The most heavily loaded pinion in a servo for large RC cars: it drives the output gear. Heights are from the end that carries its wheel.
1. Output gear: 34 teeth, module 0.7, 20°, shift -0.3, centre distance 16.45 mm, teeth from 4.0 to 10.0 mm. Ratio 34:13.
2. Its own wheel, tempered steel, sits from 0 to 3.5 mm. The wheel's star hole matches 13 teeth of module 0.7 and measures 9.0 mm over the tips.
3. It turns on a fixed, hardened 3 mm pin, and its far end, at 10.0 mm, runs on the end of another gear.
4. Knock from outside: 1.43 N m, in both directions.
5. It turns to and fro through about 470°, greased.
6. A year's production takes 20,000.

One tooth takes the whole knock: 313 N on 6 mm of width, or 313 / (6 × 0.7 × 0.3) = 248 MPa, again and again. That calls for 16MnCr5, hobbed and case-hardened.

The teeth run the full 10 mm, so the same cut that meshes with the output gear also drives the wheel. Over the first 3.5 mm the tips are ground to 9.04 mm for a 0.04 mm press in the star hole. Beyond that they stand out to 10.92 mm, and the step stops the wheel.

Thirteen teeth would be undercut at the root if cut standard, so they are shifted by +0.3, which also thickens them.

The bore is ground to 3.03 mm. Pressing on the wheel closes it slightly at that end, and the allowance keeps it free on the pin. From bore to tooth root there is still 2.4 mm of steel.

The model, in FreeCAD:

```python
"""Third pinion."""

import math

import FreeCAD as App
import Part
from FreeCAD import Vector

LEAD_IN = 0.3
PRESS = 0.04


class Teeth:
    def __init__(self, module, count, shift, backlash):
        self.module = module
        self.count = count
        self.shift = shift
        self.backlash = backlash

    @property
    def pitch_d(self):
        return self.module * self.count

    @property
    def tip_d(self):
        return self.module * (self.count + 2 + 2 * self.shift)

    @property
    def root_d(self):
        return self.module * (self.count - 2.5 + 2 * self.shift)


PRESSURE_ANGLE = 20
PINION_3 = Teeth(0.7, 13, 0.3, 0.02)
WHEEL_1_W = 1.6
WHEEL_2_W = 2.2
WHEEL_3_W = 3.5
OUTPUT_W = 6
HUB_3_D = 9
GEAR_1_Z = 34.8
GEAR_GAP = 0.5
GEAR_EDGE = 0.1
GEAR_BORE = 3.03
GEAR_2_Z = GEAR_1_Z + WHEEL_1_W + GEAR_GAP
GEAR_3_Z = GEAR_2_Z + WHEEL_2_W + GEAR_GAP
HAT_Z = GEAR_3_Z + OUTPUT_W
WHEEL_3_Z = HAT_Z + GEAR_GAP
STACK_Z = WHEEL_3_Z + WHEEL_3_W


def turned(outline):
    """A body of revolution about the Z axis, from its (radius, z) outline."""
    # drawn on the -X side, so that the seam falls in a tooth gap
    points = [Vector(-r, 0, z) for r, z in outline]
    face = Part.Face(Part.makePolygon(points + points[:1]))
    return face.revolve(Vector(0, 0, 0), Vector(0, 0, 1), 360)


def edged(outline):
    """Breaks those corners of a (radius, z) outline that carry a chamfer as a third figure."""
    points = []
    for k, (r, z, *size) in enumerate(outline):
        if not size:
            points.append((r, z))
            continue
        for nr, nz, *_ in (outline[k - 1], outline[(k + 1) % len(outline)]):
            share = size[0] / math.hypot(nr - r, nz - z)
            points.append((r + (nr - r) * share, z + (nz - z) * share))
    return points


def polar(r, angle):
    return Vector(r * math.cos(angle), r * math.sin(angle), 0)


def half_tooth(teeth, r):
    """Half the angle that an involute tooth covers at radius r."""
    alpha = math.radians(PRESSURE_ANGLE)
    thickness = teeth.module * (math.pi / 2 + 2 * teeth.shift * math.tan(alpha)) - teeth.backlash
    beta = math.acos(min(1, teeth.pitch_d / 2 * math.cos(alpha) / r))
    return thickness / teeth.pitch_d + (math.tan(alpha) - alpha) - (math.tan(beta) - beta)


def tooth_gaps(teeth):
    """The gaps that the hob cuts; a tooth stands on +X."""
    root, tip, half_pitch = teeth.root_d / 2, teeth.tip_d / 2, math.pi / teeth.count
    start = max(root, teeth.pitch_d / 2 * math.cos(math.radians(PRESSURE_ANGLE)))
    flank = [polar(r, half_tooth(teeth, r) - half_pitch) for r in (start, (start + tip) / 2, tip + teeth.module / 20)]
    foot = polar(root, half_tooth(teeth, start) - half_pitch)
    side = [
        Part.Arc(*flank).toShape(),
        Part.LineSegment(flank[2], Vector(tip + teeth.module, 0, 0)).toShape(),
    ]
    if start > root:
        side = [Part.LineSegment(foot, flank[0]).toShape()] + side
    other_side = [edge.mirror(Vector(0, 0, 0), Vector(0, 1, 0)) for edge in side[::-1]]
    bottom = Part.LineSegment(Vector(foot.x, -foot.y, 0), foot).toShape()
    gap = Part.Face(Part.Wire(side + other_side + [bottom]))
    return [
        gap.rotated(Vector(0, 0, 0), Vector(0, 0, 1), math.degrees((2 * k + 1) * half_pitch))
        for k in range(teeth.count)
    ]


PINION_3_SIZES = (PINION_3, HUB_3_D + PRESS, WHEEL_3_W, STACK_Z - GEAR_3_Z)


def pinion(teeth, stub_d, stub_l, length):
    """z = 0 is the end of the stub."""
    hole, stub, tip = GEAR_BORE / 2, stub_d / 2, teeth.tip_d / 2
    gear = turned(edged([
        (hole, 0, GEAR_EDGE),
        (stub, 0, LEAD_IN),
        (stub, stub_l),
        (tip, stub_l),
        (tip, length, GEAR_EDGE),
        (hole, length, GEAR_EDGE),
    ]))
    return gear.cut([gap.extrude(Vector(0, 0, length)) for gap in tooth_gaps(teeth)])


result = pinion(*PINION_3_SIZES)
Part.show(result)
```
